- Right-hand rail of a short ladder up a 40° bin roof.
- Datum: the line of the step bolts. Distances run up the slope from the first step; the roof's sheet lies at least 95 mm under the line.
- Five steps, every 271 mm from 0, 8 mm bolts. They are 40 mm deep across the line and need support on their roof side. The rails' inner faces are 450 mm apart.
- Held only at its ends, by 3 mm ears on its outside, with 8 mm bolts at −150 and 1,312.
- A 25 mm handrail tube ends inside it, bolted at 500 and 11 mm above the line.
- A climber of 1,100 N may stand anywhere, with the whole weight on this rail, and needs something to hold.
- Outdoors, 1,000 a year.

This is a beam over a 1,462 mm span. Square to the slope, the climber weighs 1,100 × cos 40° = 843 N, which bends the rail with 308 Nm at mid-span.

I fold a Z from 2 mm galvanised DX51D and powder-coat it. The web is 54 mm deep and has two 22 mm flanges, so the stress is about 103 MPa in plain bending. A Z under such a load also bends sideways. The steps share that with the other rail, but it can still bring the peak to some 167 MPa. With the lower flange alone, plain bending would already give around 230 MPa, more than I would trust this steel with. Even 167 MPa is not proven safe in DX51D, which has no guaranteed yield strength. The rail should be ordered in S250GD, also galvanised: its guaranteed 250 MPa is 1.5 times that peak.

Each flange has a second task. The lower one turns inward under the steps, so they bear on it and can't roll on their bolts. The upper one turns outward, away from the steps and the handrail's end, and is the climber's handhold.

The rail runs on 18 mm past each end bolt. Its underside stays at least 73 mm above the roof sheet. The bolt holes lie near the middle of the web, where bending stress is low.

The part in OpenSCAD (millimetres):

```openscad
/*
Right roof rail, in its place on the bin: z up from the ground, x out from the bin's axis.

The brief's datum, the line of the step bolts, starts at x = 1386, z = 3900.
*/

$fn = 96;

LIGHT_T = 2;
HOLE_D = 9;
ROOF_SLOPE = 40;
LADDER_W = 454;
RAIL_FRONT = 22;
RAIL_BACK = -28;
RAIL_FLANGE = 22;
RAIL_OUT = LADDER_W / 2;
RAIL_IN = LADDER_W / 2 - LIGHT_T;
STEP_PITCH = 271;
ROOF_STEP_Z = [for (k = [0:4]) k * STEP_PITCH];
// the end bolts, and the rail's run past them
ROOF_RAIL_FROM = -150;
ROOF_RAIL_TO = 1312;
RAIL_END = 18;
HANDRAIL_AT = [-11, 500];

// The rail is drawn upright, with its front towards -x, then laid on the roof.
front = -RAIL_FRONT;
back = LIGHT_T - RAIL_BACK;
bend_in = LIGHT_T;
bend_out = 2 * LIGHT_T;
lo = ROOF_RAIL_FROM - RAIL_END;
hi = ROOF_RAIL_TO + RAIL_END;

// Points of a quarter bend about c, from angle a to angle b
function bend(c, r, a, b, n = $fn / 4) =
    [for (i = [0:n]) let (t = a + (b - a) * i / n) c + r * [cos(t), sin(t)]];

// a Z: the top flange stiffens the span and is the climber's handhold
module rail() {
    front_bend = [front + bend_out, RAIL_OUT - bend_out];
    back_bend = [back - bend_in, RAIL_OUT + bend_in];

    translate([0, 0, lo])
        linear_extrude(hi - lo)
            polygon(concat(
                [[front, RAIL_OUT - RAIL_FLANGE]],
                bend(front_bend, bend_out, 180, 90),
                bend(back_bend, bend_in, -90, 0),
                [[back, RAIL_IN + RAIL_FLANGE],
                 [back + LIGHT_T, RAIL_IN + RAIL_FLANGE]],
                bend(back_bend, bend_out, 0, -90),
                bend(front_bend, bend_in, 90, 180),
                [[front + LIGHT_T, RAIL_OUT - RAIL_FLANGE]]
            ));
}

// Bolt holes for the steps, the rail's two ends and the handrail's end
spots = concat(
    [for (z = concat(ROOF_STEP_Z, [ROOF_RAIL_FROM, ROOF_RAIL_TO])) [0, z]],
    [[-HANDRAIL_AT[0], HANDRAIL_AT[1]]]
);

module holes() {
    for (p = spots)
        translate([p[0], RAIL_OUT, p[1]])
            rotate([90, 0, 0])
                cylinder(h = 4 * LIGHT_T, d = HOLE_D, center = true);
}

translate([1386, 0, 3900])
    rotate([0, ROOF_SLOPE - 90, 0])
        difference() {
            rail();
            holes();
        }
```
